We need a seal between a safety switch and the wall it sits on, in a canteen cooking machine. One side of the wall is hosed down daily and sees steam and grease; the other side is a dry electrics bay.

Take the axis of the switch's plug as datum.
- The switch's flat foot runs from -60 to +20 mm along its length and ±13 mm across, with 2 mm corner radii.
- The plug passes a 12 mm hole in the wall, on the datum.
- Two M4 screws, at -14 and +14 mm on the long centre line, clamp the switch to the wall through 4.5 mm holes.
- The wall is 1.2 mm stainless sheet, flat but not machined.

Nothing moves in use. The switch is replaced from the wet side now and then. Water must reach neither the plug hole nor the screw holes. We build 400 a year.

Water can creep in from any edge of the foot, so the whole foot gets a flat gasket, not just a ring round the plug. It is laser-cut from 2 mm silicone sheet, which stands steam and washing; 400 a year don't justify a mould.

The outline repeats the foot, 80 × 26 mm with 2 mm corners, so no rim sticks out to hold dirt. A 12 mm hole passes the plug and two 4.5 mm holes pass the screws.

The narrowest land is at the short end: 20 - 14 - 2.25 = 3.75 mm beyond the screw hole. Between screw hole and plug hole there are 5.75 mm, right beside the clamping force.

Tightened to 1.6 mm at the screws, the sheet is squeezed by 20% there. Only part of those 0.4 mm can take up unevenness in the wall, as a hollow that deep would leave no pressure.

The long end is the weak spot: it reaches 60 - 14 = 46 mm past its nearest screw, so it is hardly squeezed and may lift. The squeezed land round the screws still keeps water from the holes, but water and grease can creep under the tip. So the edge of the long end gets a bead of food-grade silicone sealant when the switch is fitted, which is cut when the switch is replaced.

CAD program (CadQuery, mm):

```python
"""Switch gasket."""

import cadquery as cq

CLEAR = {3: 3.4, 4: 4.5, 5: 5.5, 6: 6.6, 8: 9, 10: 11, 12: 13.5}


def middle(span):
    return (span[0] + span[1]) / 2


GASKET_T = 2
PLUG_PORT = 12
SENSOR_SCREWS = (-14, 14)
GUARD_SWITCH = ((-60, 20), 26)

span, width = GUARD_SWITCH

gasket = (
    cq.Workplane("XY", origin=(middle(span), 0, 0))
    .rect(span[1] - span[0], width)
    .extrude(-GASKET_T)
    .edges("|Z")
    .fillet(2)
)

holes = (
    cq.Workplane("XY")
    .pushPoints([(u, 0) for u in SENSOR_SCREWS])
    .circle(CLEAR[4] / 2)
    .extrude(-GASKET_T)
    .moveTo(0, 0)
    .circle(PLUG_PORT / 2)
    .extrude(-GASKET_T)
)

result = gasket.cut(holes)
```
